- Closes the open front end of a beer tap's barrel; it is what the user sees first.
- Datum: barrel axis and the barrel's end face.
- Barrel: 32 mm outside, 28 mm bore, split lengthwise at the axis. The lower half is fixed and carries the cap.
- The upper half lifts away with the machine's lid. Its end stands 0.8 mm back from the end face, and its bore is widened to 29.6 mm for the first 4 mm. It must never catch on the cap, and the gap must not show the inside.
- A valve inside starts 5 mm behind the end face.
- Loads: knocks from glasses. Beer, wet cloths. Bright metal look to match the barrel.
- 30,000 a year.

A bright metal look with only knocks to bear suits chrome-plated ABS. The cap is a plain round moulding, parted at its shoulder.

A short spigot, 27.9 mm across, enters the fixed half's 28 mm bore and gives the glue a ring to hold. It is 3 mm long, so it stays 2 mm clear of the valve. It runs all the way round, which also closes the view through the 0.8 mm gap at the upper half; the widened bore there lifts over it freely.

The head is 32.6 mm across, 0.3 mm larger in radius than the barrel, and so covers small errors between the two halves. Its face is gently domed, with the edge rounded by 1.2 mm, as plating builds up on sharp corners. The inside follows the dome, which keeps the wall near 2.2 mm across the middle. The rim sets the height of the head: with dome and inside face 1.6 mm further out, the plastic between the 24.7 mm recess and the 32.6 mm edge would be about 3.9 mm thick, both across and along the axis, and a sink ring would show there under the chrome. So the dome stands only 3.6 mm in front of the shoulder at its middle and 2 mm at its edge, which leaves the rim in front of the shoulder 2 to 2.4 mm thick.

CAD program (FreeCAD, mm):

```python
"""Nose cap."""

import math

import FreeCAD as App
import Part
from FreeCAD import Vector

BARREL_R = 16

# The domed front is an arc centred on the axis, kept low so that the rim doesn't sink
dome_r = ((BARREL_R + 0.25) ** 2 + 1.6**2) / (2 * 1.6)
half_angle = math.asin((BARREL_R + 0.25) / dome_r) / 2
dome_mid = Vector(
    dome_r * math.sin(half_angle),
    0,
    3.6 - dome_r * (1 - math.cos(half_angle)),
)

points = [
    Vector(0, 0, 3.6),
    Vector(0, 0, 1.4),
    Vector(10, 0, 0.8),
    Vector(12.3, 0, 0.2),
    Vector(12.4, 0, -3),
    Vector(BARREL_R - 2.05, 0, -3),
    Vector(BARREL_R - 2.05, 0, 0),
    Vector(BARREL_R + 0.3, 0, 0),
    Vector(BARREL_R + 0.25, 0, 2),
]
dome = Part.Arc(points[-1], dome_mid, points[0]).toShape()
profile = Part.Wire(Part.makePolygon(points).Edges + [dome])
cap = Part.Face(profile).revolve(Vector(0, 0, 0), Vector(0, 0, 1), 360)

# Round the outer rim of the dome
rim = [e for e in cap.Edges if all(abs(v.Z - 2) < 1e-4 for v in e.Vertexes)]
cap = cap.makeFillet(1.2, rim)

result = cap
Part.show(result)
```
